- Carries hot coolant down through a radiator core and passes its heat to fins.
- The tubes stand between two header plates, each 2.5 mm thick, whose facing sides are 590 mm apart. The slots are 18.1 × 2.6 mm with round ends.
- Fins are brazed to both flat sides, touching every 2 mm along nearly the whole height between the headers.
- Inside: water and glycol at up to 100 °C. Relief pressure 70 kPa, proof pressure 105 kPa.
- The joints are made in a brazing furnace near 600 °C; the fins and headers bring the filler metal.
- Above and below the headers there is at least 50 mm of free height.
- 216 in each radiator, so 324,000 a year.

At 324,000 a year this has to be a stock section cut to length. I take seam-welded flat tube in 3003, which brazes well and needs no cladding of its own here. At 18 × 2.5 mm it has 0.05 mm of clearance all round in the slots, a gap that the filler can close.

The wall is 0.4 mm. Alone, the 15.5 mm flat would see 0.105 × 15.5² / (2 × 0.4²) = 79 MPa at proof pressure, about twice what brazed 3003 yields at. The fins hold it every 2 mm, so the flats carry very little and the wall can stay thin.

The length is 599 mm, so each end stands 2 mm proud of its header. That leaves an edge for the braze fillet all round and keeps filler from running into the bore.

The model, in OpenSCAD:

```openscad
// Coolant tube.

$fn = 96;

TUBE_PROUD = 2;
RAD_H = 590;  // between the headers
RAD_HEADER_T = 2.5;  // their sheet
RAD_TUBE_D = 18;
RAD_TUBE_T = 2.5;
RAD_WALL = 0.4;
RAD_TUBE_L = RAD_H + 2 * (RAD_HEADER_T + TUBE_PROUD);
depth = RAD_TUBE_D;
t = RAD_TUBE_T;
wall = RAD_WALL;
length = RAD_TUBE_L;

// Slot along y, l over its round ends and d wide
module slot(l, d) {
    hull()
        for (y = [-1, 1] * (l - d) / 2)
            translate([0, y]) circle(d = d);
}

module tube() {
    linear_extrude(length)
        difference() {
            slot(depth, t);
            slot(depth - 2 * wall, t - 2 * wall);
        }
}

tube();
```
